Four fingers of one hand lift a pool cleaner by this part, with up to 100 N, from the front wall of a pocket in its top deck. That wall is 2.5 mm thick, bows forward in plan at about 260 mm radius, leans 3° rearward toward its foot, and has a window 92.2 mm wide and 22.7 mm high with 4.1 mm corners; ahead of the wall a space 24 mm deep and 100 mm wide is free, and four deck ribs end level with the window's top edge, 12 and 36 mm either side of the middle. It must go in by hand from the pocket side without glue, stand sun and chlorinated water, and be made 50,000 times a year.

Fingers need a closed recess they can hook upward into, so the part is a hood through the window: 88 mm wide and 18 mm high inside, reaching 17.5 mm forward from the wall's pocket face. ASA stands the sun, and injection moulding gives the curved shape in one piece.

A 2.2 mm flange laps the window's edge by about 1.7 mm on the pocket side and follows the wall's curve. Two barbs on the hood's sides snap about 0.6 mm behind the wall, so no screw or glue is needed.

The walls are 2.2 mm. If all 100 N pulled at the deepest point, the roof alone would see 100 × 17.5 / (88 × 2.2² / 6) ≈ 25 MPa. The side walls and the deck's ribs take part of that. The hood narrows by 1° a side toward its closed end, so it enters the window easily and its walls slip from the mould. The barbs don't: they stand about 0.9 mm out from the sides, with square faces toward the flange, so the mould needs a slide at each side to form the gap between barb and flange.

The model, in build123d:

```python
"""Grip. A hood that snaps into the pocket's front wall: four fingers hook under its roof, and the pull seats its flange.
It is drawn in its place in the robot: x runs rearward from the front wheel axis, y to the right from the middle, z up from the pool floor."""

from math import radians, tan
from build123d import *

WALL = 2.5
DRAFT = 1
LEAST_DRAFT = 0.6
POCKET = [(-3, 0, 260), (10, 87, 20), (56, 84, 7), (44, 42, 60), (37, 0, 90)]  # half outline: x, y, corner radius
POCKET_TOP = 240
GRIP_Y, GRIP_Z, GRIP_DEPTH, GRIP_WALL = 46, (177.5, 200), 17.5, 2.2  # finger recess under the front rim


def level(z):
    return Plane.XY.offset(z)


def pads(plane, spots, length, width, corner=0, turn=0):
    with BuildSketch(plane) as sketch:
        with Locations(*spots):
            RectangleRounded(length, width, corner, turn) if corner else Rectangle(length, width, turn)
    return sketch.sketch


def shape(plane, corners):
    """A polygon; a third number rounds that corner."""
    with BuildSketch(plane) as sketch:
        points = [c[:2] for c in corners]
        turning = sum(a[0] * b[1] - a[1] * b[0] for a, b in zip(points, points[1:] + points[:1]))
        Polygon(*(points if turning > 0 else points[::-1]), align=None)
        for x, y, radius in sorted((c for c in corners if c[2:] and c[2]), key=lambda c: c[2]):
            fillet(sketch.vertices().sort_by_distance((x, y, 0))[0], radius)
    return sketch.sketch


def drafted(sketch, length, draft=DRAFT):
    """Prisms on the sketch that narrow as they leave it; a negative length goes backward."""
    prisms = []
    for face in sketch.faces():
        plane = Plane(face)
        prism = Solid.extrude_taper(plane.to_local_coords(face), (0, 0, abs(length)), draft)
        prisms.append(plane.from_local_coords(prism if prism.center().Z * length > 0 else prism.mirror(Plane.XY)))
    return prisms


def slope(angle):
    return tan(radians(angle))


def mirrored(half):
    return half + [(x, -y, *rest) for x, y, *rest in reversed(half) if y]


def grip_section(grow=0):
    """The finger recess where it passes the pocket's front wall, seen from behind."""
    (z0, z1), x = GRIP_Z, POCKET[0][0] + 12
    return pads(Plane.YZ.offset(x), [(0, (z0 + z1) / 2)], 2 * (GRIP_Y + grow), z1 - z0 + 2 * grow, 4 + grow)


def grip_front(reach, lean=3):
    """The room behind a surface that lies so far ahead of the pocket's front wall."""
    front = [POCKET[0], (*POCKET[1][:2], 0), (30, POCKET[1][1])]
    return drafted(shape(level(POCKET_TOP), mirrored([(x - 1.2 - reach, y, *corner) for x, y, *corner in front])), -80, lean)[0]


def grip_barbs():
    y, z = GRIP_Y - 0.25, sum(GRIP_Z) / 2
    x = POCKET[0][0] - 1.2 + (POCKET[1][0] - POCKET[0][0]) * y / POCKET[1][1] + (POCKET_TOP - z) * slope(3) - WALL - 0.35
    return [drafted(shape(level(z - 4), [(x, s * (y - 1)), (x, s * (y + 1)), (x - 0.6, s * (y + 1)), (x - 4, s * (y - 0.2)), (x - 4, s * (y - 1))]), 8, LEAST_DRAFT)[0] for s in (1, -1)]


def grip_hood(inset=0):
    with BuildPart() as hood:
        add(drafted(grip_section(-inset), -45))
        add(grip_front(GRIP_DEPTH + GRIP_WALL - inset), mode=Mode.INTERSECT)
        fillet(hood.edges(Select.NEW).filter_by_position(Axis.X, -45, 0), 1.5 * GRIP_WALL - inset)
    return hood.part


with BuildPart() as flange:
    add(drafted(grip_section(1.9), -20))
    add(grip_front(0), mode=Mode.INTERSECT)
with BuildPart() as grip:
    add(grip_hood())
    add(flange.part)
    add(grip_front(-GRIP_WALL), mode=Mode.SUBTRACT)
    add(grip_barbs())
    add(grip_hood(GRIP_WALL), mode=Mode.SUBTRACT)

result = grip.part
```
